- A fixed, raised wing for a small sheet-metal bird that rocks about 17 degrees, 45 times a minute.
- Datum: a point on the bird's back, 3 mm to the bird's left of its centre plane. The wing rises from there, leaning 27 degrees outward from vertical.
- The back is 0.4 mm sheet with two slots along the body, from 1.9 to 5.1 mm and from 10.4 to 16.1 mm ahead of the datum.
- The inside of the body can be reached until its halves are closed.
- Cage wires stand 38.8 mm from the centre plane.
- It must look feathered from both sides. A finger may push it; it may bend but must not come off.
- It is attached before painting. One per bird, 1,000 birds a year.

Feathers that show on both faces call for a pressed relief, so I emboss 0.4 mm DC01 between matched dies and trim it. Four ribs 0.6 mm high make the feathers, and a low boss 1.8 mm high makes the shoulder. The blade curls gently outward toward its tip.

The root ends in two tabs, 3 and 5.5 mm wide, that pass through the slots. About 2 mm of each is folded over inside, so the wing can't pull out and needs no solder. Two spaced tabs also stop it from turning. Small shoulders beside each tab rest on the back and set the height.

The tabs are the weak section: 8.5 x 0.4²/6 = 0.23 mm³, which yields at about 45 N mm. A push of some 2 N, 25 mm up, will bend the wing. I accept that, since soft steel can be bent back.

The part in FreeCAD (millimetres):

```python
"""Far wing."""

import FreeCAD as App
import Part
from FreeCAD import Vector
from math import cos, exp, hypot, radians, sin, sqrt

BIRD_T = 0.4
SEAM = 0.1  # gap drawn between the shoulders and the back; a quarter of it clears the fold
PIVOT = Vector(-3, 0, 72.5)
BIRD_ROWS = [(-32.2, 107.4, 108.7, 0.7), (-30, 105.5, 109, 1.8), (-26, 100.9, 108.3, 3.7), (-20, 94.2, 108.2, 6), (-12, 86.9, 108.1, 8.5),
             (-5, 83, 108.2, 10), (1.5, 81, 108.1, 10.7), (8, 80.1, 107, 11), (14, 81, 105.5, 10.3), (18.5, 83, 105.3, 9.2), (22, 85.7, 106.8, 8),
             (26, 90.3, 110, 6.8), (30, 94.7, 112, 6.2), (34, 97.7, 112.2, 5.8), (37.5, 99.1, 110.4, 4.6), (40, 99.4, 106.6, 3), (41.5, 99.4, 103, 1.8), (43.7, 99.3, 100.5, 0.7)]
WING_ROOT, WING_TILT, WING_CURL = Vector(0, 3, 107.5), 27, 0.002
WING_EDGE = [[(18.5, 5.5), (22.8, 8), (24.5, 12.5), (21.5, 18), (14.5, 24.5), (5.5, 29.8), (-3, 34.4), (-10.5, 37.5), (-13.6, 37), (-12.4, 33)],
             [(-12.4, 33), (-9.6, 28), (-5.6, 24.4)], [(-5.6, 24.4), (-4.2, 19.6), (-0.4, 16)], [(-0.4, 16), (0, 11.6), (2, 7.6)]]
WING_FEET, WING_ARCH = [(1.5, 5.5), (10, 16.5)], 1.6
WING_SHOULDER, WING_FOLD = 0.5, 2  # each foot ends in a tab that is folded over inside the body
WING_FIELD, WING_STEP = ((-17, 28), (-10, 41)), 1
FEATHERS = [((9, 24), (-12, 36)), ((9, 20), (-8, 29)), ((9, 16), (-3, 21.5)), ((9, 12), (1, 13.5))]
FEATHER_H, FEATHER_W, SHOULDER, SHOULDER_R, SHOULDER_H = 0.6, 1.2, (16, 16), 7, 1.8


def spline(points, **options):
    curve = Part.BSplineCurve()
    curve.interpolate(Points=points, **options)
    return curve.toShape()


def sagitta_arc(start, end, sagitta):
    """An arc that bulges to the left of the way from start to end."""
    chord = end - start
    middle = (start + end) * 0.5 + Vector(-chord.y, chord.x, 0) * (sagitta / chord.Length)
    return Part.Arc(start, middle, end).toShape()


def ridge(x, y, line, width):
    """1 on the line, falling away to each side: the section of an embossed rib."""
    (ax, ay), (bx, by) = line
    f = min(max(((x - ax) * (bx - ax) + (y - ay) * (by - ay)) / ((bx - ax) ** 2 + (by - ay) ** 2), 0), 1)
    return exp(-((x - ax - f * (bx - ax)) ** 2 + (y - ay - f * (by - ay)) ** 2) / width ** 2)


def upper_side(relief, t, x, y, d=0.2):
    return relief(x, y) + t * sqrt(1 + ((relief(x + d, y) - relief(x - d, y)) ** 2 + (relief(x, y + d) - relief(x, y - d)) ** 2) / (2 * d) ** 2)


def embossed(relief, t, field, step):
    """A sheet whose underside is the relief."""
    xs, ys = ([a + (b - a) * k / round((b - a) / step) for k in range(round((b - a) / step) + 1)] for a, b in field)
    parameters = [float(k) for k in range(len(xs))]
    sections = []
    for y in ys:
        under = [Vector(x, y, relief(x, y)) for x in xs]
        over = [Vector(x, y, upper_side(relief, t, x, y)) for x in xs]
        sides = [spline(row, Parameters=parameters) for row in (under, over)]
        sections.append(Part.Wire([sides[0], Part.makeLine(under[-1], over[-1]), sides[1], Part.makeLine(over[0], under[0])]))
    return Part.makeLoft(sections, True, False, False, 8)


def trimmed(relief, t, field, step, outline):
    blocks = [face.translated(Vector(0, 0, z)).extrude(Vector(0, 0, 60)) for z in (-60, 0) for face in outline]
    cutter = blocks[0].multiFuse(blocks[1:]).removeSplitter()
    return embossed(relief, t, field, step).common(cutter)


def bird_row(x):
    """The row at x, on a smooth curve through the given ones."""
    rows = BIRD_ROWS
    rates = [[(v - u) / (b[0] - a[0]) for u, v in zip(a, b)] for a, b in zip(rows, rows[1:])]
    slopes = [rates[0], *([2 * p * q / (p + q) if p * q > 0 else 0 for p, q in zip(a, b)] for a, b in zip(rates, rates[1:])), rates[-1]]
    k = min(max(sum(r[0] <= x for r in rows) - 1, 0), len(rows) - 2)
    h = rows[k + 1][0] - rows[k][0]
    f = (x - rows[k][0]) / h
    return [(1 + 2 * f) * (1 - f) ** 2 * a + f * (1 - f) ** 2 * h * p + f * f * (3 - 2 * f) * b + f * f * (f - 1) * h * q for a, b, p, q in zip(rows[k], rows[k + 1], slopes[k], slopes[k + 1])]


def bird_slopes(x):
    return [b - a for a, b in zip(bird_row(x - 0.5), bird_row(x + 0.5))]


def smooth_rows(step=1.5):
    """Rows at even steps, each with its slopes."""
    tail, length = BIRD_ROWS[0][0], BIRD_ROWS[-1][0] - BIRD_ROWS[0][0]
    count = round(length / step)
    return [(bird_row(x), bird_slopes(x)) for x in (tail + length * k / count for k in range(count + 1))]


def bird_form(wall=0.0):
    """The bird's body about its pivot: X to the beak, Y up, Z across. With wall, the room inside."""
    sections = []
    rows = smooth_rows()
    for k, ((x, belly, back, half), slope) in enumerate(rows):
        x += wall * ((k == 0) - (k == len(rows) - 1))
        belly, back, half = (v + s * wall * hypot(1, rate) for v, s, rate in zip((belly, back, half), (1, -1, -1), slope[1:]))
        ring = [Vector(x - PIVOT.x, (belly + back) / 2 - PIVOT.z + (back - belly) / 2 * sin(radians(a)), -half * cos(radians(a))) for a in range(0, 360, 15)]
        sections.append(Part.Wire([spline(ring, PeriodicFlag=True, Parameters=[float(i) for i in range(len(ring) + 1)])]))
    return Part.makeLoft(sections, True, False, False, 8)


BIRD_FORMS = {wall: bird_form(wall) for wall in (0.0, BIRD_T)}
BIRD_SIDE = App.Placement(Vector(PIVOT.x, 0, PIVOT.z), App.Rotation(Vector(1, 0, 0), 90))


def meet(point, inside, outside, wall=0.0):
    """The value between these two at which point(value), in the cage's frame, leaves the bird's body; with wall, its room."""
    to_bird = BIRD_SIDE.inverse()
    for _ in range(11):
        middle = (inside + outside) / 2
        inside, outside = (middle, outside) if BIRD_FORMS[wall].isInside(to_bird.multVec(point(middle)), 1e-6, True) else (inside, middle)
    return outside


# X to the beak, Y along the span
WING_PLANE = App.Placement(WING_ROOT, App.Rotation(Vector(1, 0, 0), 90 - WING_TILT))


def wing_relief(x, y):
    shoulder = SHOULDER_H * exp(-((x - SHOULDER[0]) ** 2 + (y - SHOULDER[1]) ** 2) / SHOULDER_R ** 2)
    return shoulder + sum(FEATHER_H * ridge(x, y, line, FEATHER_W) for line in FEATHERS) - WING_CURL * y * y


def wing_point(x, y, t):
    return WING_PLANE.multVec(Vector(x, y, wing_relief(x, y) + t))


def wing_root(x, t, wall=0.0):
    """Where along its span the wing, t above its underside, meets the outside of the body; with wall, the inside."""
    return meet(lambda y: wing_point(x, y, t), -6, 4, wall)


WING_TABS = [(a + WING_SHOULDER, b - WING_SHOULDER) for a, b in WING_FEET]


def wing_crease(a, b):
    """The line along which the tab from a to b is folded, just inside the body."""
    first, middle, last = (min(wing_root(x, t, BIRD_T) for t in (0, -WING_FOLD)) for x in (a, (a + b) / 2, b))
    sag = max((first + last) / 2 - middle, 0) + SEAM / 4
    return Vector(a, first - sag, 0), Vector(b, last - sag, 0)


def crease_strip(a, b, below, above):
    """The face along the crease from a to b, reaching this far to each side of it."""
    down, up = Vector(0, -below, 0), Vector(0, above, 0)
    return Part.Face(Part.makePolygon([a + down, b + down, b + up, a + up, a + down]))


def wing_outline(creases, tab_length):
    """The faces that together make up the outline: the wing and its tabs."""
    edge = [[Vector(x, y, 0) for x, y in points] for points in WING_EDGE]
    feet = [[Vector(x, SEAM + max(wing_root(x, t) for t in (0, BIRD_T)), 0) for x in (a + (b - a) * k / 3 for k in range(4))] for a, b in WING_FEET]
    wire = Part.Wire([
        *(spline(points) for points in edge),
        Part.makeLine(edge[-1][-1], feet[0][0]),
        spline(feet[0]),
        sagitta_arc(feet[0][-1], feet[1][0], WING_ARCH),
        spline(feet[1]),
        sagitta_arc(feet[1][-1], edge[0][0], 0.6),
    ])
    return [Part.Face(wire), *(crease_strip(a, b, tab_length, 3) for a, b in creases)]


def make_far_wing():
    creases = [wing_crease(*tab) for tab in WING_TABS]
    wing = trimmed(wing_relief, BIRD_T, WING_FIELD, WING_STEP, wing_outline(creases, BIRD_T))
    folds = []
    for a, b in creases:
        strip = crease_strip(a, b, BIRD_T, 0).translated(Vector(0, 0, BIRD_T / 2))
        folds.append(strip.extrude(Vector(0, 0, -WING_FOLD - BIRD_T / 2)))
    return wing.multiFuse(folds).removeSplitter()


result = make_far_wing()
Part.show(result)
```
